Each wheel of a travelling glass loader runs inside a hollow girder, and this part seats the axle's outer bearing in the girder's outer web, a steel plate 12.7 mm thick. Measured inward from the web's outer face, the bearing, 95.25 mm in diameter and 20.6 mm wide, lies flush with that face and is fitted from outside; its inner ring, 62 mm across, turns with the 44.45 mm axle, and the wheel's hub, 76 mm across, ends 27.9 mm in. A wheel can carry 12 kN, of which about 7 kN comes to this bearing; the loaders built in a year take 160 of these parts.

The web is thinner than the bearing, so it cannot seat it alone. A ring turned from S235 and welded into the web gives the bearing its full 20.6 mm of width. Mild steel welds well to the plate, and the pressure is low: 7 kN on 95 x 20.6 mm is 3.6 MPa.

The outside is 120 mm. That leaves 12 mm of steel between the weld and the seat, which is bored 0.02 mm under the bearing's size for a press fit. A seat turned to this size before the ring is welded in would not keep it: the weld draws the ring in and out of round by about 0.1 mm, five times the fit. So the seat is turned to 93 mm and 20 mm deep, which leaves 1.1 mm a side and 0.6 mm at the bottom. Once the girder is welded, a portable boring bar, set on the axle's line, takes the seat out to 95.23 mm and 20.6 mm deep. This cut is asked of the girder's designer, for the drawing of the welded girder.

Behind the seat a lip, 6 mm thick as turned and 5.4 mm once bored, stops the bearing flush with the web. Its bore of 87 mm clears the turning inner ring. The ring is 26 mm long in all and ends 1.9 mm short of the wheel's hub. The chamfer at the mouth is turned 2.1 mm deep, of which the boring leaves 1 mm to lead the bearing in.

The model, in CadQuery:

```python
"""Axle boss."""

import cadquery as cq

SEAT_PRESS = 0.02
BEARING_RLS14_OUTSIDE, BEARING_RLS14_WIDTH = 95.25, 20.6
AXLE_BOSS_D, AXLE_BOSS_L = 120, 26

AXLE_SEAT_R = (BEARING_RLS14_OUTSIDE - SEAT_PRESS) / 2  # as bored once the girder is welded, to the bearing's full width
AXLE_TURNED_R, AXLE_TURNED_L = 93 / 2, BEARING_RLS14_WIDTH - 0.6  # the seat before that, as drawn here
AXLE_BOSS_PROFILE = [(AXLE_SEAT_R - 4, -AXLE_BOSS_L), (AXLE_BOSS_D / 2 - 1, -AXLE_BOSS_L), (AXLE_BOSS_D / 2, 1 - AXLE_BOSS_L), (AXLE_BOSS_D / 2, -1), (AXLE_BOSS_D / 2 - 1, 0),
                     (AXLE_SEAT_R + 1, 0), (AXLE_TURNED_R, AXLE_TURNED_R - AXLE_SEAT_R - 1), (AXLE_TURNED_R, -AXLE_TURNED_L), (AXLE_SEAT_R - 4, -AXLE_TURNED_L)]

# Flush in the outer web; with its bearing, each travel wheel is carried on both sides.
result = cq.Workplane("XZ").polyline(AXLE_BOSS_PROFILE).close().revolve(360, (0, 0), (0, 1))
```
